This pivot joins the two steel arms of a pair of pliers. One arm is fixed to it and the other turns 24° on it. Heights are from the plane where the arms touch.

- Turning arm, above: 6.00 mm bore with a 0.3 mm lead-in at its top; counterbore 8.2 mm across with its floor at +2.6 mm; outer face at +4.5 mm.
- Fixed arm, below: 4.5 mm bore, countersunk at 90° to 6.3 mm at its outer face, −4.5 mm.
- Nothing may stand proud of either face.
- The joint must turn freely without wobble, and fastening must not use up its play.
- Load across the joint: 390 N while turning, 1.7 kN at rest against a stop.
- Oiled, in workshop use.
- Quantity: 20,000 a year.

The joint's play has to survive fastening, so the rivet seats on a shoulder and only a thin end is deformed. It is cold headed from C10C, soft enough to flare, and one plunge grinds tail, shoulder, journal and head together.

The journal is 5.96 mm, which gives 0.04 mm of play in the bore. The head's underside stands at 2.65 mm, 0.05 mm above the counterbore's floor. A 0.2 mm bevel under the head strengthens the corner and clears the bore's lead-in.

The shoulder between the 5.96 mm journal and the 4.5 mm tail bears on 12 mm² of the fixed arm. The tail has a hollow 2.8 mm across and 1.8 mm deep, so only a 0.85 mm wall is spread into the countersink, at low force. The hollow stops well short of the shear plane, where 1.7 kN on the solid 4.5 mm gives 107 MPa.

The 8 mm head ends flush and has a shallow dimple.

CAD program (FreeCAD, mm):

```python
"""Rivet, drawn as set: the blank's tail is straight, 4.5 mm across, and about 0.5 mm longer."""

import FreeCAD as App
import Part
from FreeCAD import Vector

HEAD_T = 9
RIVET_HEAD_D, DIMPLE_D, DIMPLE_DEPTH = 8.2, 2.4, 0.8
RIVET_D, TAIL_D, SET_HEAD_D, COUNTERBORE = 6, 4.5, 6.3, 1.9
HOLLOW_D, HOLLOW_L, FLARE = 2.8, 1.8, 0.6
RIVET_PLAY = 0.04
END_PLAY = 0.05
HEAD_PLAY = 0.2
UNDER_HEAD = 0.2
JOURNAL_R, RIVET_SEAT = (RIVET_D - RIVET_PLAY) / 2, HEAD_T / 2 - COUNTERBORE + END_PLAY


def rivet_head():
    """Half the section of the dimpled head, as (radius, z)."""
    rim, top = (RIVET_HEAD_D - HEAD_PLAY) / 2, HEAD_T / 2
    return [(JOURNAL_R + UNDER_HEAD, RIVET_SEAT), (rim, RIVET_SEAT), (rim, top), (DIMPLE_D / 2, top), (0, top - DIMPLE_DEPTH)]


end, hollow = -HEAD_T / 2, HOLLOW_D / 2
set_end = [(0, end + HOLLOW_L), (hollow, end + HOLLOW_L), (hollow, end + FLARE), (hollow + FLARE, end),
           (SET_HEAD_D / 2, end), (TAIL_D / 2, end + (SET_HEAD_D - TAIL_D) / 2)]

section = [*set_end, (TAIL_D / 2, 0), (JOURNAL_R, 0), (JOURNAL_R, RIVET_SEAT - UNDER_HEAD), *rivet_head()]
outline = Part.makePolygon([Vector(r, 0, z) for r, z in section + section[:1]])
result = Part.Face(outline).revolve(Vector(0, 0, 0), Vector(0, 0, 1), 360)

Part.show(result)
```
